Each drive rope of a haptic arm ends on its drum by going round a small fixed post and on to a spring. The post must hold 42 N of rope pull while the spring keeps only 11 N on the tail, with two turns of 0.3 mm braid at a friction of 0.12. It stands radially on the drum. Two of the plastic drums have a 3 mm hole, 5.4 mm deep from the face the rope leaves. The third has an open half-round cradle, 3.14 mm wide and 4.9 mm long. Nothing may stand more than 3.8 mm beyond that face. The turns must not slip off when the rope is slack. One arm has three of these, so 3,000 are needed a year.

Two turns at a friction of 0.12 multiply the spring's 11 N by 4.5, to 50 N, so a plain round barrel holds the 42 N.

At 3,000 a year a heading tool isn't worth its price, and I turn the post from 303 stainless bar. It is 8 mm long. The lower 4.9 mm is knurled to 3.1 mm over the crests, which grips the 3 mm holes by 0.1 mm and gives glue a hold in the cradle.

The upper 3.1 mm stands proud: 2.6 mm of barrel, then a head 4.4 mm across and 0.5 mm thick. The head overhangs by 0.65 mm, two rope thicknesses, and keeps slack turns on. With the rope 1.25 mm up the barrel, bending is 42 x 1.25 / 2.9 = 18 MPa.

CAD program (build123d, mm):

```python
"""Clutch post. Z runs outward along it from its inner end; the drum's face lies at z = 4.9."""

from build123d import *

POST_HOLE = 3
POST_L = 8
POST_HEAD = 4.4
POST_HEAD_T = 0.5
KNURL_GRIP = 0.1
POST_D = POST_HOLE + KNURL_GRIP  # over the knurl's crests; pressed in hot, so that the nylon flows into the knurl and keeps no hoop stress


class Via(tuple):
    """A point of an outline that an arc runs through."""


def outline(*points):
    """A face through corners (x, y), rounded corners (x, y, radius) and arcs through Via points."""
    ring = [*points, points[0]]
    with BuildSketch() as sketch:
        with BuildLine():
            for k, (a, b) in enumerate(zip(ring, ring[1:])):
                if isinstance(b, Via):
                    ThreePointArc(a[:2], tuple(b), ring[k + 2][:2])
                elif not isinstance(a, Via):
                    Line(a[:2], b[:2])
        make_face()
        for x, y, radius in (p for p in points if len(p) == 3):
            fillet(sketch.vertices().sort_by_distance((x, y, 0))[0], radius)
    face = sketch.face()
    return face if face.normal_at().Z > 0 else -face


def turned(*points, about=Axis.Z, seam=200):
    """An outline of (radius, height) revolved."""
    lay = Plane.XZ if about == Axis.Z else Plane.XY if about == Axis.Y else Plane.YX
    return Solid.revolve(lay.location * outline(*points), 360, about).rotate(about, seam)


def solid_shaft(profile):
    return turned((0, profile[0][1]), *profile, (0, profile[-1][1]))


def post_profile(length):
    """A knurled seat, the barrel that the rope wraps, and a head that keeps the wraps on."""
    return [(POST_D / 2 - 0.3, 0), (POST_D / 2, 0.3), (POST_D / 2, length - POST_HEAD_T), (POST_HEAD / 2, length - POST_HEAD_T), (POST_HEAD / 2, length)]


with BuildPart() as pin:
    add(solid_shaft(post_profile(POST_L)))

result = pin.part
```
